This cover closes the brake side of an 800 kg hand chain hoist and carries its turning handle. Sizes are in mm from the shaft axis and the frame plate's outer face.

- Sit on the plate, 73 wide and about 114 high, without overhang. M6 studs stand at (±29, ±39), with washers 11.8 across.
- Clear a ratchet 53 across, up to 12 high, and two pawls whose heads turn at radius 7.3 about (-6, 36) and (6, -36). Their pins are 13.8 high.
- Keep in a loose 10 mm pin at (6, 49.5), which ends 0.2 below the plate's face.
- Let the handle's collar, 50.4 across, turn in it. The collar's two ring faces, at heights 16.1 and 18.8 and out to radius 27.7, run into it with 0.8 bends and hold the cover between them.
- Bear the handle's tipping: 250 N, 8 outside the cover's face.
- Stand rain, dirt and knocks outdoors.
- 20,000 a year.

The cover is a shallow box with a bearing hole, so I draw it from 2 mm DC01 sheet, which stretches well, then phosphate and powder coat it.

The raised part joins a 66 mm round over the ratchet to a 32 x 95 mm box over the pawls. Inside, the box is 28 mm wide and clears the pawl heads by 0.7 mm. Its outer face stands at 18.7 mm and its inner face at 16.7 mm, so the collar's faces have 0.7 mm of play on the flat, which ends at radius 27. The collar's inner face reaches 0.7 mm further, under the bend of the round, which takes 0.06 mm, and the collar's own bend takes 0.03 mm at the hole's outer edge. That leaves 0.61 mm in all with the collar centred. Off centre the play shrinks, and at 0.46 mm it is gone: both edges of the hole then sit on the collar's bends.

The centre hole is 51.6 mm, which leaves the collar 0.6 mm a side, though its bends stop it at 0.46 mm. It and the four 6.2 mm stud holes are pierced after drawing, which would otherwise pull them out of round.

The top edge has a 6 mm outer radius, so the sheet bends round 4 mm inside, two thicknesses. The flat rim follows the plate's outline, gives the washers a seat and lies over the outer half of the loose pin's end.

The part in FreeCAD (millimetres):

```python
"""Brake cover."""

from math import copysign, hypot
import FreeCAD as App
import Part
from FreeCAD import Vector

COVER_T = 2
HOOK_PIN_AT = (6, 49.5)
PLATE = [(36.5, 44, 7), (HOOK_PIN_AT[0], 62.5, 18), (-36.5, 44, 7), (-36.5, -44.5, 7), (0, -56.5, 50), (36.5, -44.5, 7)]
STAYS = [(x, y) for x in (-29, 29) for y in (-39, 39)]
STAY_HOLE = 6.2
BRAKE_COVER_PLAN = [(16, 47.5, 9), (-16, 47.5, 9), (-16, -47.5, 9), (16, -47.5, 9)]
BRAKE_COVER_D, BRAKE_COVER_H, BRAKE_COVER_HOLE, BRAKE_COVER_EDGE = 66, 18.7, 51.6, 6
COVER_FOOT = 2
THROUGH = 50


def plate(corners, t, holes=()):
    """A flat blank with round holes (x, y, d)."""
    points = [Vector(x, y, 0) for x, y, r in corners]
    p = Part.Face(Part.makePolygon(points + points[:1])).extrude(Vector(0, 0, t))
    for x, y, r in corners:
        corner = [e for e in p.Edges if all(hypot(v.X - x, v.Y - y) < 0.01 for v in e.Vertexes)]
        p = p.makeFillet(r, corner)
    for x, y, d in holes:
        p = p.cut(Part.makeCylinder(d / 2, t, Vector(x, y, 0)))
    return p


def cover_form(inset):
    """All that lies under the outer (inset 0) or inner (inset COVER_T) face of a drawn cover."""
    height = BRAKE_COVER_H - inset
    radius = BRAKE_COVER_D / 2 - inset
    foot = COVER_T - inset
    plan = [(x - copysign(inset, x), y - copysign(inset, y), r - inset) for x, y, r in BRAKE_COVER_PLAN]

    # the drum and the bar across it, with the corners between them rounded
    # (the drum is turned so that its seam falls inside the bar)
    drum = Part.makeCylinder(radius, height).rotated(Vector(0, 0, 0), Vector(0, 0, 1), 90)
    p = plate(plan, height).fuse(drum).removeSplitter()
    corners = [e for e in p.Edges if abs(hypot(e.CenterOfMass.x, e.CenterOfMass.y) - radius) < 0.01]
    p = p.makeFillet(5 + inset, corners)

    base = Part.makeBox(160, 200, 10 + foot, Vector(-80, -100, -10))
    p = p.fuse(base)
    top = [e for e in p.Edges if e.BoundBox.ZMin > height - 0.1]
    p = p.makeFillet(BRAKE_COVER_EDGE - inset, top)
    bottom = [
        e
        for e in p.Edges
        if abs(e.CenterOfMass.x) < 70 and abs(e.CenterOfMass.y) < 90 and abs(e.CenterOfMass.z - foot) < 0.1
    ]
    return p.makeFillet(COVER_FOOT + inset, bottom)


cover_holes = [(*s, STAY_HOLE) for s in STAYS] + [(0, 0, BRAKE_COVER_HOLE)]

result = (
    cover_form(0)
    .cut(cover_form(COVER_T))
    .common(plate(PLATE, THROUGH, cover_holes))
)
Part.show(result)
```
